- Two of these, left and right, hang a power cabinet behind a furnace's mast. They stay on the cabinet when it is hoisted in from the rear.
- Datum: the mast's rear face, the machine's centre plane and the cabinet's mid-height.
- Mast side: a 4 mm steel flange stands back 50 mm from the mast. Its inner face is 305 mm from the centre plane, and stands 1.4 mm further out until the cabinet is in. Three M8 bolts cross it 32 mm behind the mast, at mid-height and 250 mm above and below. Another flange, 4 mm thick, covers the mast's face there.
- Cabinet side: the front sheet's face lies 60 mm behind the mast. Six M5 threads behind it stand 287 mm from the centre plane, 106 mm apart, centred on mid-height. The cabinet is 680 mm high.
- Cabinet and console weigh 115 kg, centred 210 mm behind the mast: 565 N on each hanger.
- Room air; 24 a year.

One face has to lie on the cabinet and the other alongside the mast's flange, so a 50 × 50 × 4 mm steel angle does the job with nothing but sawing and drilling. It is S235, powder-coated, and 680 mm long like the cabinet.

Six 5.5 mm holes let the cabinet's own M5 screws clamp the angle over the front sheet. The weight acts 150 mm behind that sheet and pulls at the top screws with about 115 N each. Over a 106 mm strip of the 4 mm leg, 14 mm from the bend, that makes only 6 MPa.

The other leg points forward and slides in beside the mast's flange, which stands 1.4 mm aside until the M8 bolts draw the two together. It stops 6 mm short of the flange on the mast's face, so the cabinet can come fully home. Three 9 mm holes take the M8 bolts. The outer two are 500 mm apart, which keeps the shear from the cabinet's overhang near 200 N a bolt.

The holes are symmetrical about mid-length, so one angle, turned end for end, fits both sides.

The part in CadQuery (millimetres):

```python
"""Cabinet hanger.

The origin is the angle's outer corner at mid-length: 60 mm behind the mast's rear face,
305 mm from the centre plane and at the cabinet's mid-height. X points forward to the mast,
Y to the centre plane; Z points up on the left hanger and down on the right one.
CAB_Y and HANGER_SIDE_Y count from the mast's middle, 25 mm ahead of its rear face.
"""

import cadquery as cq

M3 = 3
M4 = 4
M5 = 5
M6 = 6
M8 = 8
M10 = 10
M12 = 12
M16 = 16
M25 = 25
CLEAR = {M3: 3.4, M4: 4.5, M5: 5.5, M6: 6.6, M8: 9, M10: 11, M12: 12.2, M16: 16.2, M25: 25.2}  # clearance holes; this part uses those for M5 and M8
MAST_W = 618
ANGLE = 50
HANGER_T = 4
HANGER_SIDE_Y = 57
HANGER_SIDE_PITCH = 250
CAB_W, CAB_D, CAB_H, CAB_Y = 670, 374, 680, 275
CAB_FRONT = CAB_Y - CAB_D / 2
FRONT_T = 3
PANEL_GAUGE = 48
PANEL_PITCH = 106

FRONT_SCREW_Y = (MAST_W / 2 - HANGER_T) - (CAB_W / 2 - PANEL_GAUGE)
SIDE_BOLT_X = CAB_FRONT - FRONT_T - HANGER_SIDE_Y


def angle_section(leg, t):
    return cq.Workplane("XY").polyline([(0, 0), (leg, 0), (leg, t), (t, t), (t, leg), (0, leg)]).close()


front_screws = (
    cq.Workplane("YZ")
    .center(FRONT_SCREW_Y, 0)
    .rarray(1, PANEL_PITCH, 1, 6)
    .circle(CLEAR[M5] / 2)
    .extrude(HANGER_T)
)
hanger_side_bolts = (
    cq.Workplane("XZ")
    .center(SIDE_BOLT_X, 0)
    .rarray(1, HANGER_SIDE_PITCH, 1, 3)
    .circle(CLEAR[M8] / 2)
    .extrude(-HANGER_T)
)

angle = (
    angle_section(ANGLE, HANGER_T)
    .extrude(CAB_H / 2, both=True)
    .cut(front_screws)
    .cut(hanger_side_bolts)
)

result = angle
```
